A motor slides this shutter down 250 mm to open a parcel hatch. Datum: the opening's centre, on the skin's inner face; left and right from outside; shutter shut.

- Opening 382 wide, 232 high. Round it, from 1 to 6 mm outside its edge, runs a lip seal 2.5 mm high.
- Two shimmed guide blocks with mounting faces 445 mm apart, facing inward; M3 on 25 x 25 mm, centred 140 below and 22 behind.
- Gear rack, 283 long: three M4 studs 120 apart, upright, the middle one 270 below and 149 left.
- Switch magnet: two M4 studs 44 apart, upright, centred 385 below and 190 right.
- Behind the opening is a table 416 wide, which widens to 556 from 48 behind the datum. Its front edge is 8.5 behind the datum, its underside 118 below.
- 140 N at the rack; shutter alone at most 3 kg.
- 100 a year.

The motor lifts this panel against its seal, so it should be light. In 2 mm aluminium it weighs about 1.5 kg; steel would exceed 3 kg.

It is a shallow channel, 445 mm wide. Its two 38 mm flanges stiffen it and bolt straight to the guide blocks. They pass 12.5 mm outside the table's front part on each side, and end 8 mm short of its wider part.

The panel is much longer than the opening. It runs on to 420 mm below the centre, so that rack and magnet sit under the table and never meet it.

The outer face lies 2 mm behind the skin, which presses the 2.5 mm seal by 0.5 mm. The flat face reaches 125 mm up, past the seal, and a further 8 mm are bent inward by 15 degrees. Without that, the edge would catch the upper lip each time it shuts. The strip is no longer because at 10 mm the edge of the open shutter would stand 0.7 mm above the opening's lower edge, in the parcel's way. At 8 mm the edge stops 1.3 mm below the opening, and still passes 1.6 mm behind the upper lip.

Laser and brake make it, and the studs are pressed into 4 mm holes. In each flange the two screw holes nearest the face end 1.8 mm from the bend, which would pull them out of round, so these four are drilled after folding.

The part in CadQuery (millimetres):

```python
"""Hatch. Its upper edge is bent inward, to run in under the seal.
The origin is the opening's centre on the skin's inner face; x runs down, y to the right as seen from outside, z outward."""

import math
import cadquery as cq


def four(x, y):
    return [(x, y), (-x, y), (-x, -y), (x, -y)]


def pair(x, y=0):
    return [(x, y), (-x, y)]


def about(centres, spots):
    """The pattern of spots, repeated at each centre."""
    return [(cx + x, cy + y) for cx, cy in centres for x, y in spots]


TUBE = 40
JOIST_Y = 260
AISLE = JOIST_Y - TUBE / 2  # half the room between the two posts that carry the guides
GUARD_REACH = 70
MAGNET_STUDS = pair(22)
GUIDE_H = 16
BLOCK_SCREWS = four(12.5, 12.5)
SHIM = 1.5
SHORT_RACK_SCREWS = [(x, -6) for x in (-120, 0, 120)]
HATCH_LIP = 8  # short enough to stay below the opening when the hatch is open
HATCH_LIP_ANGLE = 15
SLIDER_GAP, SLIDER_T, SLIDER_RAIL, SLIDER_RACK_Y = 2, 2, 22, -155
HATCH_GUARD_AT = (385, JOIST_Y - GUARD_REACH)
HATCH_ENDS = (-125, 420)
HATCH_BLOCK = 140
HATCH_RACK = 270
HOOD_HALF = 205


def block(ends, half, height, radius):
    """A block that stands at the channel's open side, its upper long edges rounded."""
    return (
        cq.Workplane("XY", origin=(ends[0], 0, -TUBE))
        .box(ends[1] - ends[0], 2 * half, height, centered=(False, True, False))
        .edges("|X and >Z")
        .fillet(radius)
    )


def sliding_panel(ends, block_x, rack_x, studs):
    """A shallow channel that runs along x between two guides."""
    half = AISLE - GUIDE_H - SHIM
    height = TUBE - SLIDER_GAP
    block_holes = (
        cq.Workplane("XZ", origin=(0, half, 0))
        .pushPoints(about([(block_x, -SLIDER_RAIL)], BLOCK_SCREWS))
        .circle(3.4 / 2)
        .extrude(2 * half)
    )
    rack_holes = (
        cq.Workplane("XY", origin=(0, 0, -SLIDER_GAP))
        .pushPoints([(rack_x + x, SLIDER_RACK_Y - y) for x, y in studs])
        .circle(4 / 2)
        .extrude(-SLIDER_T)
    )
    return (
        block(ends, half, height, 2 * SLIDER_T)
        .cut(block(ends, half - SLIDER_T, height - SLIDER_T, SLIDER_T))
        .cut(block_holes)
        .cut(rack_holes)
    )


top, foot = HATCH_ENDS
angle = math.radians(HATCH_LIP_ANGLE)
lip_x = top - HATCH_LIP * math.cos(angle)
lip_z = -SLIDER_GAP - HATCH_LIP * math.sin(angle)
lip = (
    cq.Workplane("XZ")
    .polyline([
        (top + 25, -SLIDER_GAP),
        (top, -SLIDER_GAP),
        (lip_x, lip_z),
        (lip_x + SLIDER_T * math.sin(angle), lip_z - SLIDER_T * math.cos(angle)),
        (top + SLIDER_T * math.tan(angle / 2), -SLIDER_GAP - SLIDER_T),
        (top + 25, -SLIDER_GAP - SLIDER_T),
    ])
    .close()
    .extrude(HOOD_HALF, both=True)
    .edges(cq.selectors.NearestToPointSelector((top, 0, -SLIDER_GAP)))
    .fillet(2 * SLIDER_T)
    .edges(cq.selectors.NearestToPointSelector((top, 0, -SLIDER_GAP - SLIDER_T)))
    .fillet(SLIDER_T)
)
guard_holes = (
    cq.Workplane("XY", origin=(0, 0, -SLIDER_GAP))
    .pushPoints(about([HATCH_GUARD_AT], MAGNET_STUDS))
    .circle(4 / 2)
    .extrude(-SLIDER_T)
)

result = (
    sliding_panel((top + 25, foot), HATCH_BLOCK, HATCH_RACK, SHORT_RACK_SCREWS)
    .union(lip)
    .cut(guard_holes)
)
```
